The fence backs the stock in a small bench vice beside an abrasive disc. Measure from its M6 pivot screw at table level, with x along the stock and y away from the jaw. A second M6 screw stands at y = 22 mm; both have 12 mm washers and clamp the fence to the flat table. It must turn up to 45°, left end toward the jaw, and clamp at any angle. The jaw pushes with up to 1,000 N, 9.5 mm above the table: at x = 0 when square, and 46 mm to the left along the face at 45°. The disc passes at x = 41 mm. Between x = −12 and 20 mm the grinder comes down to 18 mm above the table; further left it stays over 25 mm above it. Sparks and grit fall on it. We need 20,000 a year.

The hard case is the full mitre, where 1,000 N lands far out on the left wing. A 4 mm wall, 17.5 mm high, standing alone beyond a round flange of 31.5 mm radius would see 1,000 × 14.5 / 46.7 mm³ = 310 MPa. Die-cast A380 yields at about 160 MPa. The 4 mm flange therefore tapers out almost to the end of that wing, and two gussets brace the wall.

The wall runs from x = −59 to 38 mm, stopping 3 mm short of the disc when square. As the fence turns, the wall's front corner swings out to x = 39.6 mm at about 17°, and still clears the disc by 1.4 mm. Its back is 8 mm from the pivot, which clears the washer by 2 mm and leaves room for a 1.5 mm root fillet.

A curved slot of 22 mm radius gives the 45° of swing. Hole and slot are cored with 3° of draft, from 6.8 mm down to about 6.4 mm, so neither needs drilling. Powder coat finishes it.

CAD program (OpenSCAD, mm):

```openscad
// Fence.

$fn = 96;

DRAFT = 1.5;
CORE_DRAFT = 3;
FENCE_SET = 12;
FENCE_H = 17.5;
FENCE_T = 4;
FENCE_ENDS = [-59, 38];
WALL_DRAFT = 1;
ROOT_R = 1.5;
MITRE_R = 22;
MITRE = 45;

left = FENCE_ENDS[0];
right = FENCE_ENDS[1];
back = FENCE_T - FENCE_SET;
eps = 0.01;

// The point at angle t on a circle of radius r round (x, y).
function on(r, t, x = 0, y = 0) = [x + r * cos(t), y + r * sin(t)];

// A block over a rectangle, with the child as each of its corners of radius r.
module oblong(x0, x1, y0, y1, r) {
    hull()
        for (x = [x0 + r, x1 - r], y = [y0 + r, y1 - r])
            translate([x, y, 0]) children();
}

// A round post that narrows toward its top.
module post(r, h, draft = DRAFT) {
    cylinder(h = h, r1 = r, r2 = r - h * tan(draft));
}

module wall() {
    r = 1;
    top_r = 0.6;
    top_z = FENCE_H - top_r;
    top_x = r - top_z * tan(WALL_DRAFT) - top_r / cos(WALL_DRAFT);
    steps = 16;
    oblong(left, right, -FENCE_SET, back, r)
        rotate_extrude()
            polygon(concat(
                [[0, 0], [r, 0]],
                [for (i = [0:steps])
                    on(top_r, WALL_DRAFT + i * (90 - WALL_DRAFT) / steps, top_x, top_z)],
                [[0, FENCE_H]]
            ));
}

// The flange's section, with a fillet that runs up into the leaning back of the wall
lean = WALL_DRAFT;
root_z = FENCE_T + ROOT_R;
root_y = back + (ROOT_R - root_z * sin(lean)) / cos(lean);
root_end = on(ROOT_R, 180 + lean, root_y, root_z);

module section() {
    steps = 24;
    rotate([90, 0, 90])
        linear_extrude(height = 120, center = true)
            polygon(concat(
                [[-FENCE_SET, -1], [40, -1], [40, FENCE_T]],
                [for (i = [0:steps])
                    on(ROOT_R, 270 - i * (90 - lean) / steps, root_y, root_z)],
                [[-FENCE_SET, root_end[1]]]
            ));
}

// A belt round the mitre's disc and the end of the long wing, closed inside the wall.
module belt() {
    r = MITRE_R + 9.5;
    tip_r = 3;
    hull() {
        intersection() {
            post(r, root_z, $fn = 360);
            translate([-r - 1, 0, -1]) cube([2 * r + 2, r + 1, root_z + 2]);
        }
        for (x = [left + 4, r - tip_r])
            translate([x, back, 0]) post(tip_r, root_z);
    }
}

// The flange tapers out to the end of the long wing, which takes the jaw's thrust at a full mitre
module flange() {
    intersection() {
        belt();
        section();
    }
}

// Ribs, 1 mm higher than the wall, cut off on a slope down to the flange
module slope() {
    translate([0, back + 2, FENCE_H + 1])
        rotate([90, 0, 90])
            linear_extrude(height = 80, center = true)
                polygon([[-8, 10], [-8, -20], [16, -20]]);
}

module ribs() {
    for (x = [-30, 30])
        intersection() {
            oblong(x - 1.5, x + 1.5, back - 2, 6, 0.8) post(0.8, FENCE_H + 1);
            slope();
        }
}

// Half the width of the pivot's hole and of the mitre's slot at height z
function core_r(z) = 6.8 / 2 - (FENCE_T - z) * tan(CORE_DRAFT);

module pivot() {
    translate([0, 0, -eps])
        cylinder(h = FENCE_T + 2 * eps, r1 = core_r(-eps), r2 = core_r(FENCE_T + eps));
}

// An arc-shaped slot round the pivot.
module mitre_slot() {
    z0 = -eps;
    z1 = FENCE_T + eps;
    rotate([0, 0, 90 - MITRE])
        rotate_extrude(angle = MITRE, $fn = 360)
            polygon([
                [MITRE_R - core_r(z0), z0],
                [MITRE_R + core_r(z0), z0],
                [MITRE_R + core_r(z1), z1],
                [MITRE_R - core_r(z1), z1]
            ]);
    for (t = [90 - MITRE, 90])
        rotate([0, 0, t]) translate([MITRE_R, 0, 0]) pivot();
}

difference() {
    union() {
        wall();
        flange();
        ribs();
    }
    pivot();
    mitre_slot();
}
```
